On top of a press's crown, air at 6 bar has to get from a distributor block to a pressure regulator. Take the mouth of the regulator's G3/4 port as the datum, with its axis level. The distributor's G3/4 port faces up, 645 mm out along that axis, 1,055 mm to the side and 5 mm lower. The crown's top lies 65 mm below the axis. A stack of nuts 190 mm across and 510 mm tall stands on it, centred 475 mm out and 935 mm to the side. Both blocks can be screwed on at the bench and bolted down afterwards. A 6 mm sensor lead leaves the regulator's top, 145 mm above the axis, and needs something to be tied to on its way across. Twenty a year.

One bent pipe does the job with no joints between the two ports. It is 26.9 × 2.6 mm mild steel, threaded G3/4 for 20 mm at both ends, of which 15 mm enters each port. The thread's root leaves about 1.2 mm of wall, where 6 bar causes only some 6 MPa.

The pipe leaves the regulator level, rises 165 mm, runs out and then across, and drops into the distributor: four square bends of 55 mm radius. The rise brings the run to within 20 mm of the height of the lead's socket, so the lead can bow over onto it. It also leaves 55 mm of straight pipe between the first two bends. The long leg passes the nut stack with 61 mm to spare. Since both blocks are loose until the end, each can be screwed onto the rigid pipe, and no union is needed. It is painted black.

The part in build123d (millimetres):

```python
"""Air inlet pipe. x runs out along the axis of the regulator's port, y to the side and z up; the port's mouth, the brief's datum, lies at x = 50."""

from build123d import *

G34 = 26.44
REGULATOR_AT = (560, -330)
REGULATOR_PORT_H = 65
INLET_PIPE_H, DISTRIBUTOR_AT, DISTRIBUTOR = 165, (1255, 725), (150, 150, 60)
CUT = Mode.SUBTRACT
UP = (0, 0, 1)
RIGHT = (1, 0, 0)


def facing(point, out):
    """A place whose z points out of a face; on an upright face its y points up."""
    across = Vector(UP).cross(Vector(out))
    return Location(Plane(point, x_dir=across if across.length else RIGHT, z_dir=out))


def outline(corners):
    """A sketch through corners (u, v), or (u, v, radius) where they are rounded."""
    with BuildSketch(mode=Mode.PRIVATE) as sketch:
        with BuildLine():
            Polyline(*[c[:2] for c in corners], close=True)
        make_face()
        for u, v, radius in (c for c in corners if len(c) > 2 and c[2]):
            fillet(sketch.vertices().sort_by_distance((u, v, 0))[0], radius)
    return sketch.sketch


def turned(corners, mode=Mode.ADD):
    """Revolves corners (diameter, z) or (diameter, z, radius) about Z."""
    revolve(Plane.XZ * outline([(c[0] / 2, *c[1:]) for c in corners]), Axis.Z, mode=mode)


def sleeve(outside, inside, z, lead=0):
    """A ring or, with no bore, a pin, whose outer edges have a lead-in."""
    rim = [(outside - 2 * lead, z[0]), (outside, z[0] + lead), (outside, z[1] - lead), (outside - 2 * lead, z[1])] if lead else [(outside, z[0]), (outside, z[1])]
    turned([(inside, z[0]), *rim, (inside, z[1])])


def piped(points, d, wall=0, radius=0, tangents=None):
    """Rod, pipe or hose through points: bent at a radius, or else flowing."""
    with BuildLine(mode=Mode.PRIVATE) as line:
        if radius:
            FilletPolyline(*points, radius=radius)
        else:
            Spline(*points, tangents=tangents)
    path = line.wire()
    with BuildSketch(Plane(path @ 0, z_dir=path % 0), mode=Mode.PRIVATE) as section:
        Circle(d / 2)
        if wall:
            Circle(d / 2 - wall, mode=CUT)
    sweep(section.sketch, path)


def ring(outside, inside, z, lead=0):
    with BuildPart() as piece:
        sleeve(outside, inside, z, lead)
    return piece.part


def pipe_thread(d, length, end, onward):
    """Brings a pipe's end down to the diameter of its thread."""
    with Locations(facing(end, Vector(onward) - Vector(end))):
        add(ring(d + 2, d, (0, length)), mode=CUT)


INLET_END = [end - start for start, end in zip(REGULATOR_AT, DISTRIBUTOR_AT)]
INLET_PIPE_WAY = [(35, 0, 0), (190, 0, 0), (190, 0, INLET_PIPE_H), (INLET_END[0], 0, INLET_PIPE_H), (*INLET_END, INLET_PIPE_H), (*INLET_END, DISTRIBUTOR[2] - REGULATOR_PORT_H - 15)]
INLET_PIPE, INLET_THREAD = (26.9, 2.6, 55), 20  # diameter, wall, bend radius

with BuildPart() as pipe:
    piped(INLET_PIPE_WAY, *INLET_PIPE)
    for way in (INLET_PIPE_WAY, INLET_PIPE_WAY[::-1]):
        pipe_thread(G34, INLET_THREAD, *way[:2])

result = pipe.part
```
